To protect glass syringes, the user of a syringe pump sets a mechanical stop at each end of the sliding block's travel, anywhere along a hardened 6 mm rod, and the block may press on it with about 400 N when the motor stalls. The deck lies 12 mm below the rod's axis, a plate that travels with the block passes over the stop through an opening 22 mm wide, and 7.5 mm of rod is free for it at the end of the stroke. Each pump has two, so 800 are needed a year, and they must not mark the rod.

A set screw would mark the rod, so the ring is slit and drawn shut round it. Aluminium is soft enough for the shaft and quick to turn, and needs no coating.

The outside is 20 mm, which leaves 2 mm above the deck and 1 mm each side in the moving plate. At 7 mm long it fits the free rod with 0.5 mm over.

An M2.5 cap screw crosses the 0.6 mm slit 6.5 mm from the axis. At 1 N m it pulls with about 2,000 N. The ring hinges on the wall opposite, so each half presses on the rod with roughly twice that, and friction of 0.15 gives about 1,200 N of grip, less what it takes to close the slit. That is ample for 400 N, but worth a test.

The bore is reamed to 6 mm. The screw's head sits in a counterbore, and the outer edges have 0.3 mm chamfers for the fingers.

The model, in FreeCAD:

```python
"""Stop collar. On the x axis. The slit opens to -y, and an M2.5 screw at 1 N m draws it shut; it is fitted with the head upward."""

import FreeCAD as App
import Part
from FreeCAD import Vector

ROD_D = 6
COLLAR_D = 20
COLLAR_L = 7
COLLAR_CHAMFER = 0.3
COLLAR_SLIT = 0.6
COLLAR_SCREW_AT, COLLAR_SEAT, COLLAR_SCREW_HOLES = 6.5, 2.5, (2.5, 2.7, 4.763)  # thread, clearance, counterbore

end = Vector(-COLLAR_L / 2, 0, 0)
collar = Part.makeCylinder(COLLAR_D / 2, COLLAR_L, end, Vector(1, 0, 0))
rims = [e for e in collar.Edges if isinstance(e.Curve, Part.Circle)]
collar = collar.makeChamfer(COLLAR_CHAMFER, rims)
collar = collar.cut(Part.makeCylinder(ROD_D / 2, COLLAR_L, end, Vector(1, 0, 0)))

screw = Vector(0, -COLLAR_SCREW_AT, 0)
slit_corner = screw - Vector(COLLAR_L / 2, COLLAR_D / 4, COLLAR_SLIT / 2)
collar = collar.cut(Part.makeBox(COLLAR_L, COLLAR_D / 2, COLLAR_SLIT, slit_corner))
collar = collar.cut(Part.makeCylinder(COLLAR_SCREW_HOLES[0] / 2, COLLAR_D, screw))

head = Vector(0, -COLLAR_SCREW_AT, -COLLAR_D / 2)
collar = collar.cut(Part.makeCylinder(COLLAR_SCREW_HOLES[1] / 2, COLLAR_D / 2, head))
collar = collar.cut(Part.makeCylinder(COLLAR_SCREW_HOLES[2] / 2, COLLAR_D / 2 - COLLAR_SEAT, head))

result = collar
Part.show(result)
```
